- Drum that brakes a prosthetic knee in bending only, through a one-way clutch on the knee shaft.
- Datum: the side plate's friction face; distances run outward from it.
- Friction ring, 40 to 52 mm across, from 0 to 3 mm, bonded to the drum.
- Drawn-cup clutch HF 2016, 26 mm outside, from 1.5 to 17.5 mm. It needs a rigid seat of 25.97 mm.
- A plain bush, 22 mm outside, from 17.5 to 21.5 mm, centres the drum on the 20 mm journal.
- Thrust bearing, 35 mm across, from 21.5 to 25.5 mm. Behind it is the shaft's head, 35 mm across and 3 mm thick.
- Load: 1.5 kN and 15.5 N m; at most 2.4 kN and 25 N m.
- Nothing may stand beyond 38 mm. Open to dust.
- 50 a year.

Everything here is round and on one axis, so the drum is turned from 6061-T6 bar. The torque is small for the section. What matters is a stiff seat, because a drawn-cup clutch takes its shape from its housing. At 52 mm outside there are 13 mm of metal round it.

One inner lip, 4 mm thick, does three jobs: it stops the clutch, holds the bush and backs the thrust bearing. The spring force goes from the bearing through this lip to the ring.

A recess 36 mm across and 7 mm deep takes in bearing and shaft head, so the end is flush at 28.5 mm. At the other end a 39.7 mm spigot, 1.5 mm high, centres the friction ring for bonding.

A shallow groove runs round the outside. The drum is anodised, with its fits masked.

CAD program (CadQuery, mm):

```python
"""Large damper. From the pad's seat along +z; a short spigot centres the pad. Its lip stops the clutch, holds the bush and backs the thrust bearing."""

import cadquery as cq

LEAD_IN = 0.4
JOURNAL_D = 20
LARGE_PAD = (40, 52)
PAD_SEAT, PAD_PLAY = 1.5, 0.3
LARGE_D, LARGE_L = 52, 25.5
LARGE_SEAM_AT, LARGE_SEAM_W, LARGE_SEAM_DEPTH = 6, 0.8, 0.4
LARGE_RECESS_D, LARGE_RECESS = 36, 7
CLUTCH = (JOURNAL_D, 26, 16)  # HF 2016, 28.5 N m
CLUTCH_SEAT_D = CLUTCH[1] - 0.03  # R6, the catalogue's seat in light metal
DAMPER_BUSH_D = 22


clutch_seat = cq.Workplane("XY", origin=(0, 0, -PAD_SEAT)).circle(CLUTCH_SEAT_D / 2).extrude(CLUTCH[2])
recess = cq.Workplane("XY", origin=(0, 0, LARGE_L)).circle(LARGE_RECESS_D / 2).extrude(-LARGE_RECESS)
seam = (
    cq.Workplane("XY", origin=(0, 0, LARGE_SEAM_AT))
    .circle((LARGE_D + 1) / 2)
    .circle(LARGE_D / 2 - LARGE_SEAM_DEPTH)
    .extrude(LARGE_SEAM_W)
)

damper = (
    cq.Workplane("XY")
    .circle(LARGE_D / 2)
    .extrude(LARGE_L)
    .union(cq.Workplane("XY").circle((LARGE_PAD[0] - PAD_PLAY) / 2).extrude(-PAD_SEAT))
    .cut(cq.Workplane("XY", origin=(0, 0, -PAD_SEAT)).circle(DAMPER_BUSH_D / 2).extrude(PAD_SEAT + LARGE_L))
    .cut(clutch_seat)
    .cut(recess)
)
damper = damper.faces(">Z").edges().chamfer(0.8)
damper = damper.edges(cq.selectors.RadiusNthSelector(0)).edges(">Z").chamfer(0.3)
damper = damper.faces("<Z").edges().chamfer(LEAD_IN)
damper = damper.cut(seam)

result = damper
```
